A robot vacuum has two side brushes that flick dust out of corners. Design the hub that holds the bristles; 60,000 a year.

Heights are from the floor. The drive shaft points down and ends in a square, 5.4 mm wide at 15.1 mm and tapering to 5.2 mm at its end, at 6 mm. Above the square the shaft is round, 7.5 mm across, and this shoulder stops the hub. A fixed felt ring round it, 15 mm across, has its underside at 15 mm. The shaft comes out of a 26 mm hole in the robot's belly, whose underside is at 8 mm. Each hub carries three bound nylon tufts, 63 mm long, with roots 3.6 × 2 mm in section. The roots are straight for 14 mm; beyond them the bristles slope down by 5°. Their tips must sweep the floor 82 mm from the shaft's axis.

The shaft turns at 150 rpm with 0.04 N m, or 0.12 N m when stalled. The brush hits chair legs, cables and door sills all day. Owners change it without tools, and hair must not creep up to the shaft easily.

Knocks and tool-free changing both call for a soft hub, so it is TPU, injection moulded over the roots of the three tufts. That also saves any clamp or glue.

The socket is 0.25 mm narrower than the shaft's square along its whole length and follows its taper. It stretches on, grips, and pulls off by hand. Round it stands a sleeve 9.8 mm across, separated from the outer wall by a ring-shaped groove. This keeps the walls near 2 mm and lets the sleeve stretch.

The hub is 24 mm across and reaches up into the 26 mm hole, leaving hair only a 1 mm gap. Three arms run out to a radius of 28 mm. They enclose the tufts from 19 mm outward and bend when they strike something. At 4.4 mm thick, centred 5.2 mm above the floor, they pass 0.6 mm under the belly. The roots lie level in them, with their undersides 4.2 mm up. Over the 49 mm from the roots' ends to the tips, the bristles' slope of 5° takes them down by 4.3 mm, to the floor. A low rounded boss closes the underside, 1.6 mm above the floor.

The model, in build123d:

```python
"""Side brush hub."""

import math
from build123d import *

SIDES = (1, -1)  # left, right
BRUSH_HUB = 24
BRUSH_Z = 5.2
SQUARE = 5.4


def polar(r, turn, x=0, y=0):
    return x + r * math.cos(math.radians(turn)), y + r * math.sin(math.radians(turn))


def disc(d, x=0, y=0):
    return Sketch([Face(Wire.make_circle(d / 2, Plane((x, y, 0))))])


def poly(*points):
    """An outline through the points; a third number rounds that corner."""
    face = Face(Wire.make_polygon([p[:2] for p in points]))
    for x, y, r in (p for p in points if len(p) > 2 and p[2]):
        face = face.fillet_2d(r, [face.vertices().sort_by_distance((x, y, 0))[0]])
    return Sketch([face if face.normal_at().Z > 0 else -face])


def rect(x0, x1, y0, y1, r=0):
    return poly((x0, y0, r), (x1, y0, r), (x1, y1, r), (x0, y1, r))


def around(x, y, wide, deep, r=0):
    return rect(x - wide / 2, x + wide / 2, y - deep / 2, y + deep / 2, r)


def wrap(circles, grow=0):
    """The outline that a band takes, anticlockwise round circles (x, y, r); one of negative radius presses it in."""
    circles = [(Vector(x, y), r + grow) for x, y, r in circles]
    turns = [math.degrees(math.atan2((b - a).Y, (b - a).X) - math.acos((ra - rb) / (b - a).length)) for (a, ra), (b, rb) in zip(circles, circles[1:] + circles[:1])]
    spot, edges = lambda k, turn: Vector(polar(circles[k][1], turn)) + circles[k][0], []
    for k, (_, r) in enumerate(circles):
        sweep = (turns[k] - turns[k - 1]) % 360 - 360 * (r < 0)
        edges += [Edge.make_three_point_arc(spot(k, turns[k - 1]), spot(k, turns[k] - sweep / 2), spot(k, turns[k])), Edge.make_line(spot(k, turns[k]), spot((k + 1) % len(circles), turns[k]))]
    return Sketch([Face(Wire(edges))])


def prism(sketch, z0, z1, draft=0):
    """The sketch at z0, drawn to z1; its sides lean in by the draft."""
    way, solids = Vector(0, 0, 1 if z1 > z0 else -1), []
    for face in [f for s in (sketch if isinstance(sketch, list) else [sketch]) for f in s.faces()]:
        solid = Solid.extrude(Pos(0, 0, z0) * face, way * abs(z1 - z0))
        sides = [f for f in solid.faces() if abs(f.normal_at().Z) < 0.5]
        solids.append(solid.draft(sides, Plane((0, 0, z0), z_dir=way), draft) if draft else solid)
    return Part(solids)


def box(x0, x1, y0, y1, z0, z1):
    return prism(rect(x0, x1, y0, y1), z0, z1)


def turned(*points):
    """A profile (r, z), revolved about z."""
    return Part([Solid.revolve(Plane.XZ.location * poly(*points).face(), 360, Axis.Z)])


def put(*shapes):
    add([solid for shape in shapes for solid in shape.solids()])


def cut(*shapes):
    add([solid for shape in shapes for solid in shape.solids()], mode=Mode.SUBTRACT)


def pad(sketch, z0, z1, draft=1):
    put(prism(sketch, z0, z1, draft))


def pocket(sketch, z0, z1, draft=1):
    cut(prism(sketch, z0, z1, draft))


def tuft_root():
    return box(19, 33, -1.8, 1.8, BRUSH_Z - 1, BRUSH_Z + 1)


r, arm = BRUSH_HUB / 2, rect(10, 22, -2.8, 2.8) + rect(21, 28, -3.2, 3.2)
with BuildPart() as hub:
    put(turned((0, 2.4), (r - 0.05, 2.4, 2.6), (r, BRUSH_Z), (r - 0.2, 15), (0, 15)))
    pad(wrap([(*polar(5, 60 + 120 * k), 4) for k in range(3)]), 2.4, 1.6, 30)
    put(*[prism([Rot(0, 0, 120 * k) * arm for k in range(3)], BRUSH_Z, BRUSH_Z + way * 2.2, 8) for way in SIDES])
    pocket(disc(19.6) - disc(9.8), 15, 5)
    pocket(around(0, 0, SQUARE - 0.25, SQUARE - 0.25, 0.4), 15, 5.5, 0.6)  # stretches over the shaft's square
    cut(*[Rot(0, 0, 120 * k) * tuft_root() for k in range(3)])

result = hub.part
```
